One panel carries a cleaning robot's control units, so that they are screwed on at the bench and fitted together; they are wired once the panel is in the chassis. Positions are (across from the centreline, height above the floor), in mm.

- Support: a steel bulkhead up to 533 high, flat against the panel's back, with M6 threads at (±215, 335) and (±215, 510). It has 10 mm holes at the drivers' eight M4 points, and pairs of slots for cable ties at (0, 500) and (56, 340). Two cable trays hold the top by M4 at (±212, 893).
- Units, M4, centre and hole offsets: drivers (±150, 450), ±67 × ±35; fuse box (−160, 670), ±67 × ±30; contactor (−20, 670), ±52 × ±20; computer (−150, 845), ±72 × ±30; safety controller (115, 845), ±62 × ±25.
- Circuit board, M3: (138, 670), at 0 and ±64 across, ±44 high.
- Passages: water at (0, 365) and (0, 800), up to 71 wide; cables at (±52, 465), 44 wide.
- Room: 540 wide. Above the bulkhead, water tanks stand 6 behind the panel.
- Units weigh 3.2 kg and give off heat. Screws go in from the front only. Damp air. 300 a year.

The units need a flat, stiff plate that spreads heat and does not rust. It is laser-cut and bent from 3 mm 5052 aluminium, which weighs about 2.3 kg; steel of the same size would weigh nearly three times that. All holes come from the same cut, so no drilling jig is needed.

The panel is 484 mm wide and runs from 312 to 908 mm high. The bulkhead supports only its lower part, and 375 mm stand free above it. A 20 mm lip bent forward along each side stiffens that part, and the cable trays hold it at the top.

Screws can only be driven from the front, so self-clinching nuts are pressed in from behind: 24 of M4 for the units and six of M3 for the board. They stand at most 2 mm behind the panel, and the drivers' eight, 7.9 mm wide, sit in the bulkhead's 10 mm holes. Two 78 mm holes clear the water fittings, and two of 44 mm take the cables. Pairs of slots form bridges for cable ties along the wiring's way.

The part in CadQuery (millimetres):

```python
"""Electronics panel."""

import cadquery as cq


def grid(xs, ys):
    return [(x, y) for x in xs for y in ys]


def within(places, points):
    return [(a + x, b + y) for a, b in places for x, y in points]


CLEAR = {3: 3.4, 4: 4.5, 5: 5.5, 6: 6.6, 8: 9, 12: 12.5}
CLINCH = {3: (4.2, 6.3, 1.5), 4: (5.4, 7.9, 2), 5: (6.4, 8.7, 2), 6: (8.7, 11, 4)}  # self-clinching nuts: hole, body, height
FILL_Z = 800
DRAIN_Z = 365
SHEET_T = 3
BULKHEAD_Y = (-428, 180)
TRAY_X = 212
RACK = cq.Workplane("XZ", origin=(0, BULKHEAD_Y[0] - SHEET_T, 0))
RACK_X, RACK_Z, RACK_LIP = 242, (312, 908), 20
RACK_SEATS = grid((-215, 215), (335, 510))
TRAY_FRONT_HOLES = grid((TRAY_X, -TRAY_X), (893,))
DUCTS, DUCT_D = grid((52, -52), (465,)), 44
MOTOR_DRIVER, MOTOR_DRIVERS = (120, 90, 40), grid((150, -150), (450,))
FUSE_BOX, FUSE_BOX_AT = (120, 80, 36), (-160, 670)
CONTACTOR, CONTACTOR_AT = (90, 60, 50), (-20, 670)
COMPUTER, COMPUTER_AT = (130, 80, 55), (-150, 845)
SAFETY_UNIT, SAFETY_UNIT_AT = (110, 70, 45), (115, 845)
MAIN_BOARD_AT = (138, 670)
MAIN_BOARD_HOLES = grid((-64, 0, 64), (-44, 44))


def ears(size):
    """The screw seats on a cased unit's base."""
    return grid((-size[0] / 2 - 7, size[0] / 2 + 7), (10 - size[1] / 2, size[1] / 2 - 10))


UNIT_SEATS = [seat for places, size in ((MOTOR_DRIVERS, MOTOR_DRIVER), ([FUSE_BOX_AT], FUSE_BOX), ([CONTACTOR_AT], CONTACTOR), ([COMPUTER_AT], COMPUTER), ([SAFETY_UNIT_AT], SAFETY_UNIT)) for seat in within(places, ears(size))]
TIE_SLOT, TIE_SPAN = (4.5, 8), 14
RACK_TIES = [(-85, 752, 90), (52, 715, 0), (52, 610, 0), (-90, 560, 90), (0, 500, 0), (56, 340, 0), (52, 548, 0), (TRAY_X, 800, 0)]


def drill(points, d):
    """Holes through the sheet at each point."""
    return RACK.pushPoints(points).circle(d / 2).extrude(10, both=True)


def tie_bridge(x, z, angle):
    return (
        RACK.transformed(offset=(x, z, 0), rotate=(0, 0, angle))
        .rarray(TIE_SPAN, 1, 2, 1)
        .rect(*TIE_SLOT)
        .extrude(7, both=True)
    )


x, y, t = RACK_X, BULKHEAD_Y[0], SHEET_T
panel = (
    cq.Workplane("XY", origin=(0, 0, RACK_Z[0]))
    .polyline([
        (x, y - RACK_LIP), (x, y), (-x, y), (-x, y - RACK_LIP),
        (t - x, y - RACK_LIP), (t - x, y - t), (x - t, y - t), (x - t, y - RACK_LIP),
    ])
    .close()
    .extrude(RACK_Z[1] - RACK_Z[0])
)
# inside of the bends, then outside
panel = panel.edges("|Z").edges(">>Y[-2]").fillet(4)
panel = panel.edges("|Z").edges(">>Y").fillet(4 + SHEET_T)

panel = (
    panel.cut(drill(RACK_SEATS, CLEAR[6]))
    .cut(drill(UNIT_SEATS, CLINCH[4][0]))
    .cut(drill(within([MAIN_BOARD_AT], MAIN_BOARD_HOLES), CLINCH[3][0]))
    .cut(drill(TRAY_FRONT_HOLES, CLEAR[4]))
    .cut(drill(DUCTS, DUCT_D))
    .cut(drill([(0, DRAIN_Z), (0, FILL_Z)], 78))
)
for tie in RACK_TIES:
    panel = panel.cut(tie_bridge(*tie))

result = panel
```
